Two columns stand behind a work table, and from each an arm reaches forward to carry cameras, lamps and a sheet-metal canopy. Design the arm.

Measure forwards from the column's centre. The column is an aluminium profile 40 mm wide, 80 mm deep and 808 mm tall, with M8 threads in its top at 20 mm before and behind the centre. At 309 mm a cross beam meets the arm's inner side, with two M8 threads in its end, 20 and 60 mm above the column's top.

M5 screws hold the rest: lamps on top at 190 and 560 mm; canopy and diffuser from below at 80, 125, 585 and 620 mm. Lamps and canopy should be adjustable along the arm.

Inside the canopy there is room from 63 mm behind to 663 mm ahead. Each arm carries about 190 N, centred 300 mm ahead. The cameras must not sway. 300 a year.

Six M5 fixings that must slide along the arm call for a slotted profile: slot nuts go anywhere, and nothing has to be tapped. I use 40 x 80 mm in 6063-T6, the column's own width, set upright for stiffness. It is only sawn and cross-drilled.

The length is 674 mm. The rear end lies 39 mm behind the column's centre, so the arm rests on nearly the whole column. The front end is at 635 mm, which leaves a 20 mm slot nut at 620 mm fully held.

Two 9 mm holes go down through the full 80 mm, for long M8 screws into the column. Two more go across at 309 mm for the beam. Each of the four screws needs a 24 x 2 mm washer under its head: over the 8 mm slot a bare 13 mm head would bear on the slot's edges alone and crush them.

With 190 N acting 260 mm beyond the column's front edge, the arm's own bending lowers the tip by about 0.05 mm, taking 10⁶ mm⁴ for the section. The column gives more: with the same section, its top tilts by 190 x 300 x 808 / (70 000 x 10⁶) = 0.00066 rad, which lowers the tip by another 0.4 mm. Calibration removes a steady sag of that size, but sway too will come mostly from the columns. That need is still open: measure the sway at the cameras on the first machine while it runs. If it shows in the pictures, the columns must be made stiffer; a stiffer arm would gain little.

The model, in build123d:

```python
"""Canopy arm. It runs forwards along z from its rear end, 39 mm behind the column's centre; y is up.

COLUMN_Y, ARM_Y, CAMERA_Y and BEAM_Y count rearwards, with the column's centre at 480.
"""

from functools import cache
from build123d import *

UP = (0, 0, 1)
RIGHT = (1, 0, 0)
BACK = (0, 1, 0)
SIDES = (-1, 1)
CUT = Mode.SUBTRACT


def grid(us, vs):
    return [(u, v) for u in us for v in vs]


def pair(half, middle=0):
    return (middle - half, middle + half)


CORE = {3: 2.5, 4: 3.3, 5: 4.2, 6: 5, 8: 6.8, 12: 10.2, 16: 14}
CLEAR = {3: 3.4, 4: 4.5, 5: 5.5, 6: 6.6, 8: 9, 12: 13.5}  # ISO 273
COLUMN_Y = 480
PROFILE, CORES = (40, 80), pair(20)  # slot 8 profile, 40 x 80
SLOT = [(4, 0), (4, 4.5), (10, 4.5), (10, 7), (4.5, 12.2)]  # half a groove: across, deep
ARM_Y = (-155, 519)
CAMERA_Y = 125
CAMERA = 29
CAMERA_PLATE_T = 11.5
BEAM_Y = CAMERA_Y + CAMERA / 2 + CAMERA_PLATE_T + PROFILE[0] / 2


def aim(point, way):
    """A place whose z points along way."""
    return Plane(point, z_dir=way).location


def on(axis, level, points):
    """Points of a face across that axis, in space."""
    return [{"x": (level, u, v), "y": (u, level, v), "z": (u, v, level)}[axis] for u, v in points]


def pins(d, points, way, length, mode=Mode.ADD):
    with Locations(*[aim(p, way) for p in points]):
        Cylinder(d / 2, length, align=(Align.CENTER, Align.CENTER, Align.MIN), mode=mode)


def holes(d, points, way, depth):
    pins(d, points, way, depth, CUT)


def prism(axis, sketch, span, mode=Mode.ADD):
    """Extrudes a sketch along an axis: of (y, z) along x, (x, z) along y, (x, y) along z."""
    low, high = sorted(span)
    plane, way = {"x": (Plane.YZ.offset(low), RIGHT), "y": (Plane.XZ.offset(-low), BACK), "z": (Plane.XY.offset(low), UP)}[axis]
    extrude(plane * sketch, amount=high - low, dir=way, mode=mode)


@cache
def profile_section():
    groove = [(-a, -deep) for a, deep in SLOT[::-1]] + [(a, -deep) for a, deep in SLOT]
    x, y = PROFILE[0] / 2, PROFILE[1] / 2
    mouths = [Location((0, y), 0), Location((0, -y), 180), *[Location((s * x, v), -90 * s) for s in SIDES for v in CORES]]
    with BuildSketch() as section:
        RectangleRounded(*PROFILE, 3)
        with Locations(*mouths):
            Polygon(*groove[::-1], align=None, mode=CUT)
        with Locations(*grid([0], CORES)):
            Circle(CORE[8] / 2, mode=CUT)
        quarter = [(17, 7), (12.5, 7), (5.5, 13.5)]
        half = quarter + [(-u, v) for u, v in quarter[::-1]]
        Polygon(*half, *[(-u, -v) for u, v in half], align=None, mode=CUT)
    return section.sketch


with BuildPart() as arm:
    prism("z", profile_section(), (0, ARM_Y[1] - ARM_Y[0]))
    holes(CLEAR[8], on("y", -PROFILE[1] / 2, [(0, ARM_Y[1] - COLUMN_Y - v) for v in CORES]), BACK, PROFILE[1])
    holes(CLEAR[8], on("x", -PROFILE[0] / 2, grid(CORES, [ARM_Y[1] - BEAM_Y])), RIGHT, PROFILE[0])

result = arm.part
```
